The sheet cover over a road brush is open at its right end and needs closing there, to stop thrown stones and to stand the cover on the broom's side arm. Measured from the brush's axis, the cover's outline rises 295 mm behind from 100 to 298 mm up, runs to 50 mm ahead at the same height, then down to 202 mm ahead at 218 and on to 162 up. Its sheet is 2 mm and ends 898 mm from the broom's middle; the bristles end at 855. The arm offers a level ledge 115 mm above the axis, from 900 to 954 mm out and up to 72 mm ahead. Its M8 screws stand 935 mm out, at 235 and 107 mm behind the axis and 21 mm ahead. One per machine, 30 a year.

Closing the end and standing on the ledge can be one piece: a 2 mm S235 sheet, laser-cut and bent once. The upright part lies against the cover's end, 43 mm beyond the bristles. Its edge follows the cover's outline but stands 3 mm proud, which gives the welder a corner for a fillet weld along the thin sheet.

The foot, 55 mm wide with its bend, turns outward, away from the bristles, and lies on the ledge. Three 9 mm holes take the M8 screws, so the welded cover lifts off when the brush is changed. The foot stops where the arm does, 72 mm ahead of the axis. From there the lower edge rises towards the cover's front lip and stays free of the arm. The bend has a 2 mm inside radius, equal to the sheet.

The model, in FreeCAD:

```python
"""Right end plate. Forward is -y, right is -x and up is +z; the brush's axis lies at y = -1810, z = 250, and the broom's middle at x = 0."""

import math

import FreeCAD as App
import Part
from FreeCAD import Vector

CLEAR = {3: 3.4, 4: 4.5, 5: 5.5, 6: 6.6, 8: 9, 10: 11, 12: 13.5, 14: 15.5}  # clearance holes
COVER_HALF = 900
COVER_T = 2
COVER_LINE = [(-1515, 350), (-1515, 548), (-1860, 548), (-2012, 468), (-2012, 412)]
COVER_TOP = COVER_LINE[1][1]
END_PROUD, FOOT_SCREWS_X, FOOT_SCREWS_Y = 3, 935, (-1575, -1703, -1831)
ARM_X = 960
ARM_T = 6
ARM_TOP = 365
ARM_FRONT = -1882


def outline(points):
    """A polygon with round corners; a point's third number is its own radius."""
    corners = []
    for i, p in enumerate(points):
        corner = Vector(p[0], p[1], 0)
        radius = p[2] if len(p) > 2 else 0
        if not radius:
            corners.append((corner, None, corner))
            continue
        before, after = points[i - 1], points[(i + 1) % len(points)]
        back = (Vector(before[0], before[1], 0) - corner).normalize()
        on = (Vector(after[0], after[1], 0) - corner).normalize()
        half = back.getAngle(on) / 2
        reach = radius / math.tan(half)
        middle = corner + (back + on).normalize() * (radius / math.sin(half) - radius)
        corners.append((corner + back * reach, middle, corner + on * reach))
    edges = []
    for (start, middle, end), following in zip(corners, corners[1:] + corners[:1]):
        if middle is not None:
            edges.append(Part.Arc(start, middle, end).toShape())
        edges.append(Part.LineSegment(end, following[0]).toShape())
    return Part.Face(Part.Wire(edges))


def beside(path, gap):
    """The open polygon that runs a gap to the left of path."""
    normals = [Vector(a[1] - b[1], b[0] - a[0], 0).normalize() for a, b in zip(path, path[1:])]
    moved = [Vector(p[0], p[1], 0) + (m + n) * (gap / (1 + m.dot(n)))
             for p, m, n in zip(path, [normals[0], *normals], [*normals, normals[-1]])]
    return [(p.x, p.y) for p in moved]


BEAM_HALF = ARM_X - ARM_T


def make_left_end_plate():
    """Closes the cover, and stands on the arm by its foot."""
    inner, edge = COVER_HALF - COVER_T, beside(COVER_LINE, -END_PROUD)
    top = COVER_TOP + END_PROUD
    knee = ARM_TOP + 3 * COVER_T

    # the bent sheet, drawn in x and z
    section = outline([
        (inner, top),
        (inner, ARM_TOP, 2 * COVER_T),
        (BEAM_HALF - 1, ARM_TOP),
        (BEAM_HALF - 1, ARM_TOP + COVER_T),
        (COVER_HALF, ARM_TOP + COVER_T, COVER_T),
        (COVER_HALF, top),
    ])
    section.Placement = App.Placement(Vector(0, edge[0][0], 0), App.Rotation(Vector(1, 0, 0), 90))
    plate = section.extrude(Vector(0, edge[-1][0] - edge[0][0], 0))

    # its outline from the side, drawn in y and z
    side = outline([(edge[0][0], ARM_TOP), *[(*p, 4) for p in edge[1:]], (ARM_FRONT, knee), (ARM_FRONT, ARM_TOP)])
    side.Placement = App.Placement(Vector(inner, 0, 0), App.Rotation(Vector(1, 1, 1), 120))
    plate = plate.common(side.extrude(Vector(ARM_X - inner, 0, 0)))

    holes = [Part.makeCylinder(CLEAR[8] / 2, COVER_T + 2, Vector(FOOT_SCREWS_X, y, ARM_TOP - 1)) for y in FOOT_SCREWS_Y]
    return plate.cut(holes).removeSplitter()


left = make_left_end_plate()

result = left.mirror(Vector(0, 0, 0), Vector(1, 0, 0))
Part.show(result)
```
